This is the base of a ball transfer unit. It stands on a steel table, holds the unit's stud and carries the ball housing. Heights are from the table face, on the unit's axis.

- Housing: two stacked flanges, 75.4 mm across, 2 mm and 1.5 mm thick, outer edges chamfered 0.7 mm. The lower one sits at 13.5 mm and is flat outside 67.2 mm diameter. Hold both down for good. The wall above them, with its foot bend, reaches 70.9 mm diameter.
- Stud: dropped in from above, head 20 mm across, neck 9.4 mm square with 1 mm corner radii. It must not turn at 20 N m. Its neck corners are upset from below; that displaced metal, about 15 mm³, must end flush with the table face.
- Load: 1,112 N straight down through the flanges.
- Water and grit drip in from above and must get out while the unit is bolted down.
- Width: under 90 mm.
- Quantity: 100,000 a year.

At 100,000 a year a round pressing is the cheap way to get a floor, a ledge and a lip in one piece. I use 2 mm DC01, soft enough to curl, and zinc plate it.

The wall is 64.5 mm across with a 6 mm lower corner, which leaves a 52.5 mm flat on the table. The load bends that corner over a 5 mm lever: 1,112 / (2π × 26.25) × 5 × 6 / 2² = 51 MPa, well below yield.

The rim is 80 mm outside and 76 mm inside, 0.3 mm a side round the flanges. The lip curls in to 71 mm, just clear of the foot bend, and laps the flanges by 2.2 mm.

The 9.6 mm square hole stops the stud turning. Under it a 13.5 mm, 140 degree countersink has about 16 mm³ of room round the neck, enough for the upset corners. Two 3 mm drains leave through the lower corner, just outside the flat, where the rounded corner leaves a gap of up to about 1 mm over the table.

CAD program (CadQuery, mm):

```python
"""Mounting cup."""

from math import radians, tan
import cadquery as cq

CUP_T = 2
CUP_D = 64.5
CUP_CORNER_R = 6
LEDGE_Z = 13.5  # top of the ledge
LEDGE_R = 2  # bend under the ledge
RIM_D = 80
RIM_R = 3
LIP_D = 71  # the lip, drawn as curled over the housing's two flanges; it stands straight until they are in
SQUARE_HOLE = 9.6
SINK_D, SINK_ANGLE = 13.5, 140  # coined countersink that takes the stud's staking flush with the mounting face
DRAIN_D, DRAIN_ANGLE, DRAINS = 3, 20, 2  # from the floor out through the corner, where the table leaves them open
RACE_T = 2  # lower flange of the housing
COVER_T = 1.5  # upper flange of the housing
COVER_Z = LEDGE_Z + RACE_T
LIP_Z = COVER_Z + COVER_T  # underside of the curled lip
NECK_R = 1


def pressing():
    """The round pressing: floor, wall and ledge, then the curled lip."""
    wall, rim = CUP_D / 2, RIM_D / 2
    ledge = LEDGE_Z - CUP_T
    top = LIP_Z + CUP_T
    return (
        cq.Workplane("XZ")
        # underside, from the axis outward
        .moveTo(0, 0)
        .lineTo(wall - CUP_CORNER_R, 0)
        .tangentArcPoint((wall, CUP_CORNER_R), relative=False)
        .lineTo(wall, ledge - LEDGE_R)
        .tangentArcPoint((wall + LEDGE_R, ledge), relative=False)
        .lineTo(rim - RIM_R, ledge)
        .tangentArcPoint((rim, ledge + RIM_R), relative=False)
        .lineTo(rim, top - RIM_R)
        .tangentArcPoint((rim - RIM_R, top), relative=False)
        .lineTo(LIP_D / 2, top)
        # inside, back to the axis
        .lineTo(LIP_D / 2, LIP_Z)
        .lineTo(rim - RIM_R, LIP_Z)
        .tangentArcPoint((rim - CUP_T, top - RIM_R), relative=False)
        .lineTo(rim - CUP_T, ledge + RIM_R)
        .tangentArcPoint((rim - RIM_R, LEDGE_Z), relative=False)
        .lineTo(wall + LEDGE_R, LEDGE_Z)
        .tangentArcPoint((wall - CUP_T, ledge - LEDGE_R), relative=False)
        .lineTo(wall - CUP_T, CUP_CORNER_R)
        .tangentArcPoint((wall - CUP_CORNER_R, CUP_T), relative=False)
        .lineTo(0, CUP_T)
        .close()
        .revolve(360, (0, 0, 0), (0, 1, 0))
    )


def countersink():
    """The cone under the square hole, standing on the mounting face."""
    return cq.Workplane(obj=cq.Solid.makeCone(SINK_D / 2, SINK_D / 2 - CUP_T * tan(radians(SINK_ANGLE / 2)), CUP_T))


square_hole = (
    cq.Workplane("XY")
    .rect(SQUARE_HOLE, SQUARE_HOLE)
    .extrude(CUP_T)
    .edges("|Z")
    .fillet(NECK_R)
)

drain = (
    cq.Workplane("XY")
    .circle(DRAIN_D / 2)
    .extrude(-2 * CUP_CORNER_R)
    .rotate((0, 0, 0), (0, 1, 0), -DRAIN_ANGLE)
    .translate((CUP_D / 2 - CUP_CORNER_R, 0, CUP_CORNER_R))
)

cup = pressing().cut(square_hole).cut(countersink())
for k in range(DRAINS):
    cup = cup.cut(drain.rotate((0, 0, 0), (0, 0, 1), 360 * k / DRAINS))

result = cup
```
